Please design the door of a weatherproof equipment box on a tracked vehicle. One pattern must serve left and right boxes, with the hinges always at the front.

The opening is 505 mm wide and 219.8 high. From the middle of the door's outer face:
- Hinge pins: x = -251.25 mm. Two hinges, centred at y = ±57.5. In each, two M5 screws sit 12.5 mm from the pin, 25 mm apart.
- Lock: two 20 mm barrels at x = 213, y = ±21.
- Seal: a sponge ring, 12 mm wide and 477 x 208 mm outside, is glued to the back, centred at x = 8.
- A fixed frame face lies 16.1 mm behind the outer face and squeezes the seal, which pushes back with about 105 N.

The door meets rain, mud and knocks. 80 a year.

The door must stay flat against 105 N of seal pressure while it is held only at two hinges and one lock. A plain sheet would be floppy, so I fold a shallow pan from 1.52 mm DC01, with a 13 mm flange on all four sides. The flanges end 3.1 mm short of the frame, so only the seal touches its face.

At 500 x 215 mm the pan leaves 2.5 mm at each side and 4.8 mm in total over its height. Each flange stops 3.8 mm short of the corners, which lets the four folds be made without a corner seam.

This sheet holds barely two turns of an M5 thread. The four hinge holes are therefore 6.4 mm, for press-in nuts. The lock's two holes are 20.3 mm.

Everything is symmetrical about the horizontal middle line. Turned upside down, the same door fits the other side.

The model, in CadQuery:

```python
"""Side door."""

import cadquery as cq

T_SKIN = 1.52
DOOR_GAP = 2.5
DOOR_FLANGE = 13
HINGE_HOLES = 25
SIDE_DOOR_HINGES = 115
LOCK_HOLES = 42
LOCK_BARREL = 20
LOCK_INSET = 37
SIDE_DOOR_W, SIDE_DOOR_H = 500, 215
CLINCH = {4: (5.4, 7.9), 5: (6.4, 8.7)}  # shank and body of self-clinching nuts
SIDES = (-1, 1)


def folded(plane, span, thickness):
    """The section of a sheet that is folded square into a flange at both ends of its span."""
    half = span / 2
    inner = half - thickness
    bend = half - 2 * thickness
    return (
        cq.Workplane(plane)
        .moveTo(-half, -DOOR_FLANGE)
        .lineTo(-half, -2 * thickness)
        .tangentArcPoint((-bend, 0), relative=False)
        .lineTo(bend, 0)
        .tangentArcPoint((half, -2 * thickness), relative=False)
        .lineTo(half, -DOOR_FLANGE)
        .lineTo(inner, -DOOR_FLANGE)
        .lineTo(inner, -2 * thickness)
        .tangentArcPoint((bend, -thickness), relative=False)
        .lineTo(-bend, -thickness)
        .tangentArcPoint((-inner, -2 * thickness), relative=False)
        .lineTo(-inner, -DOOR_FLANGE)
        .close()
    )


def hinge_holes(edge, spacing, side):
    """The screw holes of two hinges whose pins stand at edge, in the leaves on that side."""
    return [(edge + side * HINGE_HOLES / 2, y + k * HINGE_HOLES / 2) for y in (-spacing / 2, spacing / 2) for k in SIDES]


width = SIDE_DOOR_W
height = SIDE_DOOR_H
hinges = SIDE_DOOR_HINGES
lock_drop = 0

door = folded("XZ", width, T_SKIN).extrude(height / 2 - 2.5 * T_SKIN, both=True)
door = door.union(folded("YZ", height, T_SKIN).extrude(width / 2 - 2.5 * T_SKIN, both=True))
door = (
    door.copyWorkplane(cq.Workplane("XY"))
    .pushPoints(hinge_holes(-(width + DOOR_GAP) / 2, hinges, 1))
    .hole(CLINCH[5][0], 2 * T_SKIN)
)
door = (
    door.copyWorkplane(cq.Workplane("XY", origin=(width / 2 - LOCK_INSET, -lock_drop, 0)))
    .rarray(1, LOCK_HOLES, 1, 2)
    .hole(LOCK_BARREL + 0.3, 2 * T_SKIN)
)

result = door
```
